A small brushed motor drives a quadcopter's rotor through a right-angle gear pair. This is the motor's gear.

All distances are from the motor's front face, along its shaft:
- Shaft: 1.0 mm across, 5 mm long, with a 3 mm nose around it up to 0.5 mm.
- Mating crown gear: acetal, 23 teeth, module 0.4, 20° pressure angle, teeth between 2.2 and 3.1 mm. Its tooth roots lie 2.55 mm from the motor's axis.
- Reduction: about 2.5 to 1.
- Torque: up to 4.2 mN m at start. Speed: 25,000 rpm in hover.
- The gear passes through an opening 5.3 mm wide.
- Nobody sets its position by skill on the line, and the shop cannot ream a bore as small as 1 mm. Lightly greased, 200,000 a year.

Nine teeth against 23 give 2.56 to 1. So few teeth are undercut at the root, so I shift the profile outward by 0.3 of the module, which thickens them there. The tip diameter becomes 4.64 mm: it passes the 5.3 mm opening and clears the crown's roots by 0.23 mm. At start the tooth carries 4.2 mN m / 1.8 mm = 2.3 N.

Brass C360 turns and hobs quickly at this number, and runs well against acetal. The gear is 3.2 mm long, although the crown is only 0.9 mm wide. Placed from 0.9 to 4.1 mm it overhangs the crown by at least 1 mm at each end, so the mesh forgives a small error in its place. The motor's nose forgives less: it ends only 0.4 mm from the gear, which must not rub on it, so a stop sets the gear's place.

A press fit on a 1 mm shaft would need a reamed bore, too small for this shop. I drill it to 1.05 mm with a small lead-in at the mouth and bond it with retaining compound. For this the gear stands, lead-in up, on an acetal plate with a blind hole 0.9 mm deep, and the motor's shaft is pushed down through it to the bottom of the hole. The compound goes into the gear's bore and not onto the shaft, so that the shaft pushes it away from the motor's bearing.

The part in CadQuery (millimetres):

```python
"""Pinion. z = 0 is its end toward the motor, 0.9 mm from the motor's front face; the shaft enters there."""

import math
import cadquery as cq

MODULE = 0.4
PRESSURE = 20
SHIFT = 0.3
PINION_TEETH = 9
PINION_LONG, PINION_BORE, PINION_LEAD_IN = 3.2, 1.05, 0.15  # too small to ream for a press fit: bonded with retaining compound
PINION_D = MODULE * (PINION_TEETH + 2 + 2 * SHIFT)


def polar(r, angle):
    return r * math.cos(math.radians(angle)), r * math.sin(math.radians(angle))


PITCH_R = MODULE * PINION_TEETH / 2
BASE_R = PITCH_R * math.cos(math.radians(PRESSURE))


def half_tooth(r):
    """Half the angle of a pinion tooth at radius r, in degrees."""
    involute = lambda a: math.tan(a) - a
    at_pitch = (math.pi / 2 + 2 * SHIFT * math.tan(math.radians(PRESSURE))) / PINION_TEETH
    return math.degrees(at_pitch + involute(math.radians(PRESSURE)) - involute(math.acos(min(BASE_R / r, 1))))


root, tip, step = PITCH_R - (1.25 - SHIFT) * MODULE, PINION_D / 2, 360 / PINION_TEETH
middle = (BASE_R + tip) / 2

profile = cq.Workplane("XY").moveTo(*polar(root, 90 - half_tooth(BASE_R)))
for a in (90 + k * step for k in range(PINION_TEETH)):
    profile = (
        profile.lineTo(*polar(BASE_R, a - half_tooth(BASE_R)))
        .threePointArc(polar(middle, a - half_tooth(middle)), polar(tip, a - half_tooth(tip)))
        .threePointArc(polar(tip, a), polar(tip, a + half_tooth(tip)))
        .threePointArc(polar(middle, a + half_tooth(middle)), polar(BASE_R, a + half_tooth(BASE_R)))
        .lineTo(*polar(root, a + half_tooth(BASE_R)))
        .threePointArc(polar(root, a + step / 2), polar(root, a + step - half_tooth(BASE_R)))
    )

pinion = (
    profile.close()
    .extrude(PINION_LONG)
    .faces(">Z")
    .workplane(origin=(0, 0, PINION_LONG))
    .hole(PINION_BORE)
    .faces("<Z")
    .edges(cq.selectors.NearestToPointSelector((0, 0, 0)))
    .chamfer(PINION_LEAD_IN)
)

result = pinion
```
